The encoder on the back of a motor needs a closed, earthed housing that also carries its cable receptacle. The datum is the housing's joint face, on the motor's axis, with depths to the rear.
- Motor: flat face 0.8 mm ahead of the datum, with a 1 mm rubber gasket between; M3 threads at (±42.5, ±21). Screw heads 7 mm across stand at (±28.5, ±44.7).
- Encoder: 62 mm across, to 17 mm deep; its plug and looped leads reach 30 mm.
- Receptacle, pointing straight up: 25.4 mm square flange on its own gasket, M3 screws on an 18.26 mm square, 3.9 mm into the housing. Its 15 mm round back and contacts reach 8.5 mm below the flange, which sits 0.8 mm above its seat.
- Room: 35.7 mm deep.
- IP65, oil mist, cables tugged in service.
- 5,000 a year.

A round pot with a raised seat on one side, earthed and tight, at 5,000 a year: that is a die casting, in A380. Only the joint face and the receptacle's seat are milled.

The pot is 80 mm across and 35.7 deep, with walls of about 2.5. Its inner roof, at 33.2, clears the looped leads by 3.

The seat is 42 mm above the axis. The receptacle's contacts then end at 34.3, which is 3.3 outside the encoder's edge. Under the seat the inside is flattened to leave 7.5 mm of metal. The M3 holes, about 6 deep with their drill points, so stay blind and can't leak.

Round the joint face runs a rim 5 mm thick that stands 2 mm out, with four ears of 5 mm radius for the screws. It is thick because it has to press the gasket between screws that stand up to 85 mm apart. The outline stays clear of the neighbouring screw heads.

CAD program (FreeCAD, mm):

```python
"""Encoder cover."""

import math
import FreeCAD as App
import Part
from FreeCAD import Vector

STOCK = 0.3
PITCH = {2.2: 0.8, 3: 0.5, 4: 0.7, 5: 0.8}
CLEAR = {2.2: 2.4, 3: 3.4, 4: 4.5, 5: 5.5}
DRILL_POINT = 140
GASKET_GAP = 0.8
FRAME_AT, FRAME_L = 20, 108
FRAME_END = FRAME_AT + FRAME_L
REAR_T = 6
REAR_FACE = FRAME_END + REAR_T
COVER_AT, BODY_L = REAR_FACE + GASKET_GAP, 170.5
COVER_D, COVER_L, COVER_WALL, COVER_RIM, COVER_RIM_T = 80, BODY_L - COVER_AT, 2.5, 2, 5
EAR_X, EAR_Y, EAR_R = 42.5, 21, 5
TURRET_W, PAD_HEIGHT, PAD_T, PAD_HOLE_D, SIGNAL_Z, SIGNAL_THREAD = 30, 42, 7.5, 16, 19, 4.8
TURRET_H, PAD_FROM = PAD_HEIGHT + 1.2, COVER_RIM_T + 1
SIGNAL_HOLES = 18.26


def outline(radius, blend, lobes, z, inset):
    """A circle with lobes standing out of it, blended in, the whole moved in by the inset.

    A lobe is its direction, its half width and the arcs (x, y, radius, start, end) round its end.
    """
    def spread(lobe):
        return math.asin((lobe[1] + blend) / (radius + blend))

    arcs = []
    for k, lobe in enumerate(lobes):
        angle, _, ends = lobe
        before = lobes[k - 1]
        start = before[0] + spread(before) - (2 * math.pi if k == 0 else 0)
        first, last = angle - spread(lobe), angle + spread(lobe)
        away = radius + blend
        arcs.append((0, 0, radius, start, first))
        arcs.append((away * math.cos(first), away * math.sin(first), blend, first + math.pi, angle + math.pi / 2))
        arcs.extend(ends)
        arcs.append((away * math.cos(last), away * math.sin(last), blend, angle - math.pi / 2, last - math.pi))

    runs = []
    for x, y, r, start, end in arcs:
        # Hollow arcs run clockwise and grow as the outline moves in
        r += inset if end < start else -inset
        runs.append([Vector(x + r * math.cos(a), y + r * math.sin(a), z) for a in (start, (start + end) / 2, end)])
    edges = []
    for k, points in enumerate(runs):
        corner = runs[k - 1][-1]
        if corner.distanceToPoint(points[0]) > 1e-6:
            edges.append(Part.LineSegment(corner, points[0]).toShape())
        edges.append(Part.Arc(*points).toShape())
    return Part.Wire(edges)


def drafted(radius, blend, lobes, z, height, angle):
    """An outline drawn out along Z, its sides leaning in by the draft angle."""
    inset = height * math.tan(math.radians(angle))
    return Part.makeLoft([outline(radius, blend, lobes, z, 0), outline(radius, blend, lobes, z + height, inset)], True, True)


def tip(d):
    """Length of a drill's point."""
    return d / 2 / math.tan(math.radians(DRILL_POINT / 2))


def tap_drill_depth(m, depth):
    """Full diameter of the tap drill: 1.5 pitches under the thread."""
    return depth + 1.5 * PITCH[m]


def tapped_hole(m, depth):
    """A blind tapped hole, down from z = 0."""
    core, deep = m - PITCH[m], tap_drill_depth(m, depth)
    down = Vector(0, 0, -1)
    thread = Part.makeCylinder(m / 2, depth, Vector(0, 0, 0), down)
    drill = Part.makeCylinder(core / 2, deep, Vector(0, 0, 0), down)
    point = Part.makeCone(core / 2, 0, tip(core), Vector(0, 0, -deep), down)
    return thread.multiFuse([drill, point]).removeSplitter()


def corners(x, y):
    return [(x, y), (-x, y), (-x, -y), (x, -y)]


EARS = corners(EAR_X, EAR_Y)
SIGNAL_SCREWS = corners(SIGNAL_HOLES / 2, SIGNAL_HOLES / 2)


def turret(width, height, blend):
    """The receptacle's turret, with its rounded corners."""
    x, y = width / 2 - blend, height - blend
    return (math.pi / 2, width / 2, [(x, y, blend, 0, math.pi / 2), (-x, y, blend, math.pi / 2, math.pi)])


def ear(x, y):
    angle = math.atan2(y, x)
    return (angle, EAR_R, [(x, y, EAR_R, angle - math.pi / 2, angle + math.pi / 2)])


def encoder_cover_casting():
    """As it leaves the die, which parts on the gasket face."""
    body = drafted(COVER_D / 2, 2.2, [turret(TURRET_W, TURRET_H, 2.2)], -STOCK, COVER_L + STOCK, 1.2)
    body = body.makeFillet(1.2, [e for e in body.Edges if e.CenterOfMass.z > COVER_L - 0.01])

    lobes = [ear(x, y) for x, y in EARS]
    lobes.append(turret(TURRET_W + 2 * COVER_RIM, TURRET_H + COVER_RIM, 1.5))
    lobes.sort(key=lambda lobe: lobe[0])
    rim = drafted(COVER_D / 2 + COVER_RIM, 1.5, lobes, -STOCK, COVER_RIM_T + STOCK, 3)

    room, roof = COVER_D / 2 - COVER_WALL, COVER_L - COVER_WALL
    core = Part.makeCone(room + 0.2, room - 0.8, roof + STOCK, Vector(0, 0, -STOCK))
    core = core.makeFillet(1.5, [e for e in core.Edges if e.BoundBox.ZMin > roof - 0.01])
    # A flat under the turret leaves metal below the receptacle's blind screw holes
    flat = Part.makeBox(100, 20, 100, Vector(-50, 0, -50))
    flat.Placement = App.Placement(
        Vector(0, PAD_HEIGHT - PAD_T, SIGNAL_Z),
        App.Rotation(Vector(1, 0, 0), math.degrees(math.atan(0.025))),
    ) * flat.Placement
    return body.fuse(rim).removeSplitter().cut(core.cut(flat))


pad = App.Placement(
    Vector(0, PAD_HEIGHT, SIGNAL_Z),
    App.Rotation(Vector(-1, 0, 0), Vector(0, 0, 1), Vector(0, 1, 0)),
)

part = encoder_cover_casting()
part = part.cut(Part.makeBox(120, 120, 10, Vector(-60, -60, -10)))
part = part.cut(Part.makeBox(2 * TURRET_W, 5, COVER_L, Vector(-TURRET_W, PAD_HEIGHT, PAD_FROM)))

holes = [Part.makeCylinder(CLEAR[3] / 2, COVER_L + 2, Vector(x, y, -1)) for x, y in EARS]
pad_hole = Part.makeCylinder(PAD_HOLE_D / 2, PAD_T + 1, Vector(0, 0, 0), Vector(0, 0, -1))
holes.append(pad_hole.transformed(pad.toMatrix()))
for x, y in SIGNAL_SCREWS:
    at = pad * App.Placement(Vector(x, y, 0), App.Rotation())
    holes.append(tapped_hole(3, SIGNAL_THREAD).transformed(at.toMatrix()))
for hole in holes:
    part = part.cut(hole)

result = part.removeSplitter()
Part.show(result)
```
